Behind each wheel motor of a small robot, a round driver board of 43 mm needs a shroud, which also holds three metal columns ready for assembly. Distances run along the wheel axis from the wheel's middle plane, inward negative. A motor plate lies at -41 and the board from -27.6 to -26; the motor's flange, 50 mm across, begins at -16.5, with a 44.7 mm pilot reaching back to -18. The columns stand on a 19 mm radius, one at the top; each has a 9 mm flange, 1.5 mm thick, on the plate, then a 7.06 mm seat, then a 6.6 mm stem. They carry the bolts' 1,000 N each, and the shroud must take none of it. The wheel turns around it with a 53 mm opening, its inner side at -21.5. The board warms up and needs air from above. Forty a year.

Nylon creeps under bolt load, so the shroud ends at -16.8, 0.3 mm short of the motor's flange, and the columns do the clamping. Sintered PA12 suits forty a year and forms bosses and vents without tools.

- Inside the turning wheel the shroud is 49.6 mm across, which leaves 1.7 mm all round. The 45 mm bore clears the board by 1 mm and slips over the pilot.
- Three 11 mm bosses hold the columns. Their holes are reamed to 7 mm, for a press of 0.06 mm over 8.2 mm.
- A tail 32 mm wide rises to 32 mm above the axis, with five vents of 2.5 mm in its top. It stops at -24, 2.5 mm from the wheel.
- The top boss stands where the tail opens the round wall, so two ribs between the vents tie it to the tail.

The model, in build123d:

```python
"""Motor mount. Holds the three columns and shrouds the driver board, with vents in its tail. It stops short of the motor's flange, so no bolt clamps it. z runs outward along the wheel's axis from its middle plane, and y is up."""

import math
from build123d import *

TRACK_Y = 100  # half the track
LEAD_IN, EDGE = 0.5, 0.3  # chamfers
PRINT_PLAY = 0.3  # of a seat that is used as it is sintered
BODY_Y = 57
MOTOR_PLATE_Z, MOTOR_PLATE_T = BODY_Y - TRACK_Y, 2
MOUNT_D, MOUNT_BORE, MOUNT_TAIL_W, MOUNT_TAIL_Y, MOUNT_TAIL_Z, MOUNT_VENTS = 50, 45, 32, 32, -24, 5
MOUNT_BOLT_R, MOUNT_BOLT_START, MOUNT_BOSS_D, MOUNT_BOSS_L, MOUNT_VENT_PITCH = 19, 90, 11, 10, 5
COLUMN_HOLE = 7
COLUMN_FLANGE_D = 9
COLUMN_FLANGE_T = 1.5
CARRIER_PILOT_Z = -16.5
LOW = (Align.CENTER, Align.CENTER, Align.MIN)
CUT = Mode.SUBTRACT


def block(xs, ys, zs, mode=Mode.ADD):
    """A box between two values on each axis."""
    with Locations(tuple(sum(span) / 2 for span in (xs, ys, zs))):
        Box(*(abs(b - a) for a, b in (xs, ys, zs)), mode=mode)


def rounds(d, span, places=((0, 0),), mode=Mode.ADD, along="Z"):
    """Bosses or holes along an axis, over a span, at places on the other two axes."""
    middle = sum(span) / 2
    centres = [{"X": (middle, a, b), "Y": (a, middle, b), "Z": (a, b, middle)}[along] for a, b in places]
    with Locations(*centres):
        Cylinder(d / 2, abs(span[1] - span[0]), rotation={"X": (0, 90, 0), "Y": (90, 0, 0), "Z": (0, 0, 0)}[along], mode=mode)


def lead_in(d, at, way, size=LEAD_IN):
    """A 45 degree chamfer at the mouth of a bore that runs from at along way."""
    with Locations(Plane(at, z_dir=way)):
        Cone(d / 2 + size, d / 2, size, align=LOW, mode=CUT)


def outline(points, plane=Plane.XY):
    with BuildSketch(plane) as sketch:
        with BuildLine():
            Polyline(*points, close=True)
        make_face()
    return sketch.sketch


def turned(points, mode=Mode.ADD):
    """Revolves a half section of (radius, z) about Z."""
    revolve(outline(points, Plane.XZ), Axis.Z, mode=mode)


def polar(r, degrees):
    return r * math.cos(math.radians(degrees)), r * math.sin(math.radians(degrees))


def circle_of(r, count, start=0):
    return [polar(r, start + k * 360 / count) for k in range(count)]


MOUNT_BOLTS = circle_of(MOUNT_BOLT_R, 3, MOUNT_BOLT_START)
MOUNT_BACK = MOTOR_PLATE_Z + MOTOR_PLATE_T
COLUMN_SEAT_Z = MOUNT_BACK + COLUMN_FLANGE_T


def mount_plan(z):
    with BuildSketch(Plane.XY.offset(z)) as plan:
        Circle(MOUNT_D / 2)
        with Locations((0, MOUNT_TAIL_Y / 2)):
            RectangleRounded(MOUNT_TAIL_W, MOUNT_TAIL_Y, 4)
    return plan.sketch


wall, nose, boss = (MOUNT_D - MOUNT_BORE) / 2, CARRIER_PILOT_Z - PRINT_PLAY, (COLUMN_SEAT_Z, MOUNT_BACK + MOUNT_BOSS_L)
with BuildPart() as mount:
    extrude(mount_plan(MOUNT_BACK), nose - MOUNT_BACK)
    turned([(MOUNT_D / 2 - 0.2, MOUNT_TAIL_Z), (MOUNT_D, MOUNT_TAIL_Z), (MOUNT_D, 0), (MOUNT_D / 2 - 0.2, 0)], CUT)
    rounds(MOUNT_BORE, (MOUNT_BACK, nose), mode=CUT)
    block((wall - MOUNT_TAIL_W / 2, MOUNT_TAIL_W / 2 - wall), (0, MOUNT_TAIL_Y - wall), (MOUNT_BACK, MOUNT_TAIL_Z - 2), CUT)
    lead_in(MOUNT_BORE, (0, 0, nose), (0, 0, -1))
    with Locations((0, MOUNT_TAIL_Y, (MOUNT_BACK + MOUNT_TAIL_Z) / 2)):
        with GridLocations(MOUNT_VENT_PITCH, 0, MOUNT_VENTS, 1):
            Box(MOUNT_VENT_PITCH / 2, 4 * wall, MOUNT_TAIL_Z - MOUNT_BACK - 8, mode=CUT)
    rounds(MOUNT_BOSS_D, boss, MOUNT_BOLTS)
    with GridLocations(MOUNT_VENT_PITCH, 0, 2, 1):  # ribs between the vents tie the top boss to the tail
        block((-1, 1), (MOUNT_BOLT_R, MOUNT_TAIL_Y - 1), boss)
    rounds(COLUMN_FLANGE_D + 2 * PRINT_PLAY, (MOUNT_BACK, COLUMN_SEAT_Z), MOUNT_BOLTS, CUT)
    rounds(COLUMN_HOLE, boss, MOUNT_BOLTS, CUT)
    for x, y in MOUNT_BOLTS:
        lead_in(COLUMN_HOLE, (x, y, COLUMN_SEAT_Z), (0, 0, 1), EDGE)

result = mount.part
```
